A hobby servo swings each leg of a walking robot about a vertical axis. It stands in the leg's hip box, shaft down, and this part is the floor that holds it.

Datum: the servo's shaft axis; y runs across the leg.
- Servo: case 22.5 by 12 mm, from y = −6 to 16.5. Its flange rests on top of this part, with a hole for a 2 mm tapping screw at y = −8.75. The flange's other end is held by the cheek at +y.
- Cheeks: inner faces at y = ±19.7, each 5 mm thick, with openings 3.8 by 5.5 mm at x = ±6.75.
- Loads: 0.16 N m about the shaft at stall; about 24 N along x from the servo's case in a hard landing; the leg's weight, about 0.8 N, pulling down when the foot is lifted.
- 3,000 a year, for dry indoor use.

The servo's case must pass through and its flange must rest on top, so the part is a plate with a window: 5 mm acrylic, cut by laser. The window is 22.8 by 12.3 mm, close enough to stop the case from turning at stall.

Four tabs, 3.5 mm wide, reach through the cheeks. They need no screws of their own, because the cheeks trap the plate between them.

At 20 mm of width, a bar 3.85 mm wide remains on each side of the case. In a hard landing the case presses one of them with 24 N: 24 × 22.8 / 8 = 68 N mm on a section 5 mm high and 3.85 mm deep, about 6 MPa.

When the foot is lifted, the plate would drop away from the flange. The servo's own tapping screw prevents that, in a 1.6 mm pilot at y = −8.75. It is drilled, since only 1.8 mm separates it from the window.

The model, in CadQuery:

```python
"""Hip floor plate."""

import cadquery as cq

T = 5
PLAY = 0.3  # between cut faces, and round a bought part
END_PLAY = 0.8  # along the pivots of thigh and knee
LEAD_IN = 0.5
FLANGE_PILOT = 1.6  # drilled for the 2 mm tapping screw of a servo's flange
NUT_H = 2.4
SERVO_L = 22.5
SERVO_W = 12
SERVO_END = 6  # shaft to the nearer end
SERVO_MID = SERVO_L / 2 - SERVO_END
FLANGE_PITCH = 28
SERVO_H = 31  # to the horn's face
STAND_OFF = 0.2  # gap behind the servo of the thigh, which turns between the same cheeks
FORK = SERVO_H + STAND_OFF + T + END_PLAY + NUT_H  # between the cheeks of hip and foot
HIP_TOP_W = 17
HIP_FLOOR_W = 20
HIP_TAB_W = 3.5
HIP_TAB_X = (HIP_TOP_W - HIP_TAB_W) / 2


def tabs(width, length):
    """A strip along y whose two ends are tabs, each with its lead-in."""
    return cq.Workplane("XY").rect(width, length).extrude(T).edges("|Z").chamfer(LEAD_IN)


def servo_window():
    """Takes the case of a 9 g servo whose shaft is at the origin."""
    return (
        cq.Workplane("XY")
        .center(0, SERVO_MID)
        .rect(SERVO_W + PLAY, SERVO_L + PLAY)
        .extrude(T)
    )


strip = tabs(HIP_TAB_W, FORK + 2 * T)

plate = (
    cq.Workplane("XY")
    .rect(HIP_FLOOR_W, FORK)
    .extrude(T)
    .union(strip.translate((-HIP_TAB_X, 0, 0)))
    .union(strip.translate((HIP_TAB_X, 0, 0)))
    .cut(servo_window())
    .faces(">Z")
    .workplane(origin=(0, 0, T))
    .pushPoints([(0, SERVO_MID - FLANGE_PITCH / 2)])
    .hole(FLANGE_PILOT)
)

result = plate
```
